We need 60,000 a year of a bearing that hangs a toy car's rear axle beside a cross beam, one near each end of the beam. With the axle's centre as datum, the beam is a 10 mm square rod at the same height, its near side 5 mm ahead and its centre line 10 mm ahead, where an upright hole, 8.0 mm at its waist at mid-height and flaring to 8.17 mm at both mouths, passes through an end cell with walls only 1 mm thick. The axle is cross-shaped, 7.75 mm over its arms, and turns slowly and dry; a thumb on the car can load one bearing with 35 N upward from the axle, the floor is 22 mm below, and a child must be able to fit and remove the part by hand 100 times.

The axle and the beam lie side by side at one height, so the part needs a block for the axle and a foot that reaches under the beam. The block is a 10 mm cube with an 8.0 mm bore, which gives the axle 0.25 mm of play over a 10 mm length.

The foot is 2 mm thick and 10 mm wide. With 35 N acting 5 mm from the block, it sees 35 x 5/(10 x 2²/6) = 26 MPa, below the 40 MPa or so at which ABS yields. The beam rests on the foot and the block leans against the beam's side, so a press on the car doesn't pull the joint apart.

A hollow peg, 6.8 mm long with three lobes, rises from the foot into the beam. A slit 1.4 mm wide and 2.5 mm deep softens its tip, because the beam's end cell is thin. The part is moulded in ABS, parted at the top of the foot, and two slide pins meet in the bore.

CAD program (FreeCAD, mm):

```python
"""Axle adapter. Bearing block about the origin, with a foot that carries a split peg one grid step along +x."""

from math import radians, sqrt, tan
import FreeCAD as App
import Part
from FreeCAD import Vector

DRAFT = 0.5
LEAN = tan(radians(DRAFT))
GRID = 10                                           # hole pitch, and the side of a rod
HOLE = 8                                            # the axle's straight bore, and the beam's hole at its waist
PEG_GRIP, PEG_RELIEF = 0.1, 0.14                    # interference over the lobes and play between them, at the hole's waist
LOBE_COUNT, LOBE_R = 3, 3.2
PEG_BORE, PEG_LENGTH, PEG_LEAD = 5.8, 4.8, 0.8      # bore, default length (LONG_PEG replaces it here), radius at the tip
ROD_EDGE = 0.3
ADAPTER_FOOT = 2
ADAPTER_SLIT_W, ADAPTER_SLIT_L = 1.4, 2.5
LONG_PEG = 6.8                                      # length of the adapter's peg
Z_AXIS = Vector(0, 0, 1)


def rounded_rectangle(center, length, width, radius):
    """Wire of a rectangle with rounded corners, parallel to XY."""
    x, y = length / 2 - radius, width / 2 - radius
    arcs = [Part.makeCircle(radius, center + Vector(sx * x, sy * y, 0), Z_AXIS, start, start + 90)
            for sx, sy, start in ((1, 1, 0), (-1, 1, 90), (-1, -1, 180), (1, -1, 270))]
    edges = []
    for arc, following in zip(arcs, arcs[1:] + arcs[:1]):
        edges += [arc, Part.makeLine(arc.Vertexes[-1].Point, following.Vertexes[0].Point)]
    return Part.Wire(edges)


def drafted_block(center, length, width, height):
    """Block with rounded edges that narrows by the draft away from its base; a negative height goes down."""
    inset = abs(height) * LEAN
    base = rounded_rectangle(center, length, width, ROD_EDGE)
    end = rounded_rectangle(center + Vector(0, 0, height), length - 2 * inset, width - 2 * inset, ROD_EDGE - inset)
    return Part.makeLoft([base, end], True, True)


def peg(plane, length=PEG_LENGTH, sunk=0, lobes=LOBE_COUNT, grip=PEG_GRIP):
    """Hollow peg, standing on the plane and rooted sunk below it; one lobe points along the plane's -x."""
    crest, body, below, above = (HOLE + grip) / 2, (HOLE - PEG_RELIEF) / 2, (GRID / 2 + sunk) * LEAN, GRID / 2 * LEAN
    tip = (crest + 2 * below, length)
    core = Part.makeCone(body + below, body - above, GRID + sunk, Vector(0, 0, -sunk))
    core.rotate(Vector(0, 0, 0), Z_AXIS, 180)
    lobe = Part.makeCone(LOBE_R + below, LOBE_R - above, GRID + sunk, Vector(LOBE_R - crest, 0, -sunk))
    post = core.multiFuse([lobe.rotated(Vector(0, 0, 0), Z_AXIS, i * 360 / lobes) for i in range(lobes)])

    # Bore and rounded tip
    lead_start = Vector(0, tip[0], length - PEG_LEAD)
    lead_end = Vector(0, tip[0] - PEG_LEAD, length)
    lead_middle = Vector(0, tip[0] - PEG_LEAD + PEG_LEAD / sqrt(2), length - PEG_LEAD + PEG_LEAD / sqrt(2))
    lead = Part.Arc(lead_start, lead_middle, lead_end).toShape()
    sides = Part.makePolygon([
        lead_end,
        Vector(0, PEG_BORE / 2 + (length + sunk) * LEAN, length),
        Vector(0, PEG_BORE / 2, -sunk),
        Vector(0, tip[0], -sunk),
        lead_start,
    ])
    section = Part.Face(Part.Wire([lead] + sides.Edges))
    post = post.common(section.revolve(Vector(0, 0, 0), Z_AXIS, 360)).removeSplitter()
    return post.transformed(plane.toMatrix())


block = drafted_block(Vector(0, 0, -GRID / 2), GRID, GRID, GRID)
foot = drafted_block(Vector(GRID / 2, 0, -GRID / 2), 2 * GRID, GRID, -ADAPTER_FOOT)
split_peg = peg(App.Placement(Vector(GRID, 0, -GRID / 2), App.Rotation()), LONG_PEG)
adapter = foot.multiFuse([block, split_peg]).removeSplitter()

# Slit with a round end, open at the peg's tip
slit_r = ADAPTER_SLIT_W / 2
slit_top = LONG_PEG - GRID / 2 + ADAPTER_SLIT_L
slit_low = LONG_PEG - GRID / 2 - ADAPTER_SLIT_L + slit_r
left = Vector(GRID - slit_r, -GRID, slit_low)
right = Vector(GRID + slit_r, -GRID, slit_low)
round_end = Part.Arc(left, Vector(GRID, -GRID, slit_low - slit_r), right).toShape()
sides = Part.makePolygon([
    right,
    Vector(GRID + slit_r, -GRID, slit_top),
    Vector(GRID - slit_r, -GRID, slit_top),
    left,
])
slit = Part.Face(Part.Wire([round_end] + sides.Edges)).extrude(Vector(0, 2 * GRID, 0))
bore = Part.makeCylinder(HOLE / 2, 2 * GRID, Vector(0, -GRID, 0), Vector(0, 1, 0))

result = adapter.cut(slit).cut(bore).removeSplitter()
Part.show(result)
```
